This is the skeleton of a 55 g toy quadcopter with a foam shell. It holds four motors and houses the flight board. Datum: the floor below the middle; x left, y aft, z up.

- Motors: 7 x 16 mm cans, shafts up, front faces at z 25, at (0, -42), (0, 42) and (±39.5, 3.5). Each has two 0.8 mm leads at its foot. Full thrust is 0.21 N each.
- Propellers are pulled off upward with about 16 N. Motors must be replaceable.
- Board: 24 x 30 x 0.8 mm, underside at z 26.8, on rubber grommets at (±9.5, ±12.5) that reach z 28.4. Screws of 1.7 mm come up through them.
- Shell: a foam pocket, 26.8 x 32.8 mm at z 21, with its roof at z 32.2, should hug the frame. Notches lead to the motors, 7.2 mm wide fore and aft and 4.6 mm at the sides. Two 1.4 mm screws come down at y ±15.5.
- Cover: closes the frame from below at z 21, held by the board's four screws.
- Lamp wires: 0.4 mm thick, they enter through both side walls at y ±8.2, between z 21 and 23.6.
- Barometer pad: soft foam, 5 x 5 x 3 mm, on top of the board at (-3.9, 12). A pocket under the frame's roof holds it.

The toy falls 1.5 m onto hard floors. Plan for 200,000 a year.

Snap fits and falls want a plastic that bends, so the frame is injection moulded in polypropylene. Its box is 27 x 33 mm with 1 mm walls, 0.1 mm a side over the pocket, so the foam centres it.

The arms are channels 4.4 mm wide, open below for the leads. Thrust at 26 mm gives 5.5 N mm, only about 1 MPa at the root. A fall asks far more: a 2.65 g motor that drops 1.5 m and stops within 5 mm pulls with 7.8 N, about 38 MPa at the root and over yield. That needs drop tests.

Each motor enters its sleeve from below. The bore tapers by 0.6 degrees to 6.91 mm and grips the can's upper part. Two lips reach 0.9 mm over the front face, and two claws snap under the foot. They bend 0.6 mm over 6.2 mm, about 3 % strain, and can be pushed back to free a motor. Flutes in the bore let straight-pull steel form the claws.

The propeller's 16 N pull brings the inner lip's root to nearly 30 MPa, close to yield. That needs a pull test. The arm alone cannot take this pull at all: 16 N at 26 mm is 416 N mm, nearly 80 MPa at its root against a yield of some 30 MPa. Even a solid root of 4.2 x 3.6 mm, with no room for the leads, would see 46 MPa. So the pull is kept out of the arm: two fingers reach up from below, grip the sleeve on either side of the arm and hold it down while the propeller is pulled off. At a friction of 0.4 each finger presses with 20 N. The toy's instructions must say so, for an arm whose sleeve isn't held bends for good.

Posts with 1.35 mm pilots meet the grommets, and two windows lighten the roof.

The model, in build123d:

```python
"""Frame."""

import math
from functools import cache
from build123d import *

SIDES = (1, -1)  # left, right
DRAFT = 1  # of the hard plastics
NIP = 0.4  # foam is squeezed so far where a screw or a pocket holds it
CROSS_Y = 42  # front and rear rotor from the centre
WING_ROTOR = (39.5, 3.5)
ROTORS = {"front": (0, -CROSS_Y), "left": WING_ROTOR, "rear": (0, CROSS_Y), "right": (-WING_ROTOR[0], WING_ROTOR[1])}
OUTWARD = {"front": -90, "left": 0, "rear": 90, "right": 180}  # heading of each arm
SMALL_PILOT_D = 1.1
PILOT_D = 1.35
WIRE_GATE_Y, WIRE_GATE_W, WIRE_GATE_H = 8.2, 2.4, 2.6  # where lamp wires enter the frame
WALL = 1
BOX, BOX_R = (27, 33), 3
RIM_Z, ROOF_Z = 21, 32.2
RISER_W, RISER_Y = 7, 18.8
ROOF_WINDOW, ROOF_WINDOW_AT = (7.4, 16), (7.3, -1.6)  # lighten the roof beside the spine
ARM_W, ARM_WALL, ARM_LOW = 4.4, 1.05, 16
ARM_TOP = [(3.9, 22), (7, 22.3), (11, 23.8), (15.5, 24.6)]  # from the motor's axis, height
ARM_KNEE = [(10.9, ARM_LOW), (11.1, 19.3), (13.2, 20.5), (15.5, RIM_Z)]
MOTOR_D, MOTOR_L, MOTOR_Z = 7, 16, 25  # coreless 716 and its front face
SLEEVE_D, SLEEVE_GRIP, SLEEVE_DRAFT = 9.6, 0.045, 0.6  # the bore grips the can's top quarter
LIP, LIP_H, LIP_W = 0.9, 1.2, 2.2  # two lips on the can's flat face: reach, height, and width of the rib behind the outer one; the lips are 0.4 narrower
SLIT_W, SLIT_Z, SLIT_ANGLE = 1.9, 18.5, 50
CLAW, CLAW_H, CLAW_W, CLAW_PLAY = 0.6, 1, 2.2, 0.2  # two claws under the can's foot: reach, height, width
CLAW_ROOT_Z, CLAW_SLIT_W, CLAW_SLIT_ANGLE = 15, 1.2, 30
STRIP_SCREW_Y = 15.5
STRIP_BOSS_Z = 28.2
BOARD_T = 0.8
BOARD_Z = 26.8
POSTS = [(x * 9.5, y * 12.5) for x in SIDES for y in SIDES]
DAMPER_T = 0.8
BAROMETER, PAD_W, PAD_R, PAD_T, PAD_POCKET = (-3.9, 12), 5, 1, 3, 1.3


def tan(degrees):
    return math.tan(math.radians(degrees))


def block(x, y, width, length, z0, z1, draft=DRAFT, radius=0):
    """A drafted block, width by length at z0, narrowing toward z1."""
    high, way = abs(z1 - z0), math.copysign(1, z1 - z0)
    less = high * tan(draft)
    solid = Solid.make_wedge(width, high, length, less, less, width - less, length - less, Plane((x - width / 2, y + way * length / 2, z0), (1, 0, 0), (0, -way, 0)))
    return solid.fillet(radius, solid.edges().group_by(Axis.Z)[1]) if radius else solid


def post(x, y, diameter, z0, z1, draft=DRAFT):
    """A drafted round post, of that diameter at z0, narrowing toward z1."""
    plane, high = Plane((x, y, z0), z_dir=(0, 0, z1 - z0)), abs(z1 - z0)
    return Solid.make_cone(diameter / 2, diameter / 2 - high * tan(draft), high, plane) if draft else Solid.make_cylinder(diameter / 2, high, plane)


def rotor_place(name):
    """+x points outward along the arm."""
    return Pos(ROTORS[name]) * Rot(0, 0, OUTWARD[name])


def arm_reach(name):
    """From a motor's axis to the frame's wall."""
    return WING_ROTOR[0] - BOX[0] / 2 if ROTORS[name][0] else CROSS_Y - RISER_Y


def hull(inset=0):
    """The box of the frame with its risers; with an inset, the room inside."""
    foot = RIM_Z - 0.5 * inset
    return [block(0, 0, BOX[0] - 2 * inset, BOX[1] - 2 * inset, foot, ROOF_Z - inset, DRAFT, BOX_R - inset), block(0, 0, RISER_W - 2 * inset, 2 * (RISER_Y - inset), foot, ROOF_Z - inset)]


def arm(name, inset=0):
    """An arm that sweeps down to its motor; with an inset, the wire channel under it."""
    near, far = (SLEEVE_D / 2 - 0.6, arm_reach(name) + 0.6) if not inset else (SLEEVE_D / 2 + inset / 3, arm_reach(name) + 2)
    with BuildPart() as part:
        with BuildSketch(Plane.XZ):
            with BuildLine():
                top = Spline(*[(-s, z - inset) for s, z in ARM_TOP], tangents=((-1, 0), (-1, 0)))
                Polyline(top @ 1, (-far - 1, (top @ 1).Y), (-far - 1, ARM_LOW - 1), ((top @ 0).X, ARM_LOW - 1), top @ 0)
            make_face()
        extrude(amount=ARM_W, both=True)
        add(block(-(near + far) / 2, 0, far - near, ARM_W - 2 * inset, ARM_LOW - inset / 2, MOTOR_Z), mode=Mode.INTERSECT)
        if not inset:
            add(under_arm(), mode=Mode.SUBTRACT)
    return part.part.moved(rotor_place(name))


def under_arm(width=10, length=40):
    """What lies under an arm's lower edge, from its knee inward."""
    knee = [(-s, z) for s, z in ARM_KNEE]
    with BuildPart() as part:
        with BuildSketch(Plane.XZ):
            with BuildLine():
                ThreePointArc(*knee[1:])
                Polyline(knee[-1], (-length, RIM_Z), (-length, 0), (knee[0][0], 0), *knee[:2])
            make_face()
        extrude(amount=width / 2, both=True)
    return part.part


def claw_windows():
    """The steel that forms the claws' shoulders comes down through the bore."""
    shoulder, top = MOTOR_Z - MOTOR_L - CLAW_PLAY, MOTOR_Z + 2 * LIP_H
    flute = post(0, 0, MOTOR_D + 0.3, shoulder, top, -SLEEVE_DRAFT)
    return [block(0, s * (MOTOR_D / 2 + 0.3), CLAW_W + 0.4, 2 * (CLAW + 0.4), shoulder, top, -3) & flute for s in SIDES]


def sleeve_slits():
    return [block(SLEEVE_D / 2, 0, 4, SLIT_W, SLIT_Z, MOTOR_Z + 2 * LIP_H, -3).moved(Rot(0, 0, s * SLIT_ANGLE)) for s in SIDES]


def sleeve():
    """A motor is pushed in from below against two lips, which take the pull when a propeller comes off; two fingers hold the sleeve meanwhile, as the arm would yield. Two claws snap under it; a nail bends them back to change it."""
    shoulder, r, grip = MOTOR_Z - MOTOR_L - CLAW_PLAY, SLEEVE_D / 2, MOTOR_D / 2 - SLEEVE_GRIP
    foot, mouth = shoulder - CLAW_H, grip + (MOTOR_L + CLAW_H) * tan(SLEEVE_DRAFT)
    with BuildPart() as part:
        add([post(0, 0, SLEEVE_D, ARM_LOW, z, 0.7) for z in (MOTOR_Z, foot)])
        add([block(r, 0, 1.6, LIP_W, ARM_LOW, z) for z in (MOTOR_Z + LIP_H, ARM_LOW - 2)])  # the rib behind the outer lip
        with BuildSketch(Plane.XZ):
            Polygon((0, foot), (mouth + 0.3, foot), (mouth, foot + 0.3), (grip, MOTOR_Z), (0, MOTOR_Z), align=None)
        revolve(axis=Axis.Z, mode=Mode.SUBTRACT)
        add(claw_windows() + sleeve_slits(), mode=Mode.SUBTRACT)
        add([block(r, 0, 4, CLAW_SLIT_W, CLAW_ROOT_Z, foot - 1, -0.5).moved(Rot(0, 0, s * 90 + k * CLAW_SLIT_ANGLE)) for s in SIDES for k in SIDES], mode=Mode.SUBTRACT)
        with BuildSketch(Plane.XZ):
            tip = MOTOR_D / 2 - LIP
            Polygon((tip, MOTOR_Z), (r - 0.2, MOTOR_Z), (r - 0.3, MOTOR_Z + LIP_H), (tip + 0.4, MOTOR_Z + LIP_H), (tip, MOTOR_Z + LIP_H - 0.4), align=None)
            mirror(about=Plane.YZ)
        extrude(amount=LIP_W / 2 - 0.2, both=True)
        with BuildSketch(Plane.YZ):
            tip = MOTOR_D / 2 - CLAW
            Polygon((tip, shoulder), (tip, shoulder - 0.3), (tip + CLAW_H - 0.3, foot), (r - 0.6, foot), (r - 0.6, shoulder), align=None)
            mirror(about=Plane.YZ)
        extrude(amount=CLAW_W / 2, both=True)
    return part.part


def wire_gates(more=0):
    return [block(x * (BOX[0] - WALL) / 2, y * WIRE_GATE_Y, 3 + more, WIRE_GATE_W + more, RIM_Z + WIRE_GATE_H + more / 2, RIM_Z - 1, -5) for x in SIDES for y in SIDES]


@cache
def make_frame():
    holder = sleeve()
    with BuildPart() as part:
        add(hull())
        add([arm(name) for name in ROTORS])
        add([holder.moved(rotor_place(name)) for name in ROTORS])
        add(hull(WALL) + [arm(name, ARM_WALL) for name in ROTORS] + wire_gates(), mode=Mode.SUBTRACT)
        add([block(s * ROOF_WINDOW_AT[0], ROOF_WINDOW_AT[1], *ROOF_WINDOW, ROOF_Z - 2 * WALL, ROOF_Z + 1, -DRAFT, 2) for s in SIDES], mode=Mode.SUBTRACT)
        add(block(*BAROMETER, PAD_W + 3, PAD_W + 2.4, ROOF_Z - WALL / 2, BOARD_Z + BOARD_T + PAD_T - PAD_POCKET))
        add(block(*BAROMETER, PAD_W - NIP, PAD_W - NIP, BOARD_Z + BOARD_T + PAD_T, BOARD_Z, -DRAFT, PAD_R - NIP / 2), mode=Mode.SUBTRACT)
        for x, y in POSTS:
            add(post(x, y, 3.6, BOARD_Z + BOARD_T + DAMPER_T, ROOF_Z - WALL / 2, -DRAFT))
            add(post(x, y, PILOT_D, BOARD_Z, ROOF_Z, 0), mode=Mode.SUBTRACT)
        for s in SIDES:
            add([post(0, s * STRIP_SCREW_Y, 3.2, STRIP_BOSS_Z, ROOF_Z - WALL / 2, -DRAFT), block(0, s * (STRIP_SCREW_Y + 1.9), 0.9, 1.6, STRIP_BOSS_Z, ROOF_Z - WALL / 2, 0)])
            add(post(0, s * STRIP_SCREW_Y, SMALL_PILOT_D, BOARD_Z, ROOF_Z, 0), mode=Mode.SUBTRACT)
            add(block(0, s * (RISER_Y + 0.1), 1.6, 0.8, ARM_TOP[-1][1] + 0.6, ROOF_Z + 1, -DRAFT), mode=Mode.SUBTRACT)  # the groove over the arm
    return part.part


result = make_frame()
```
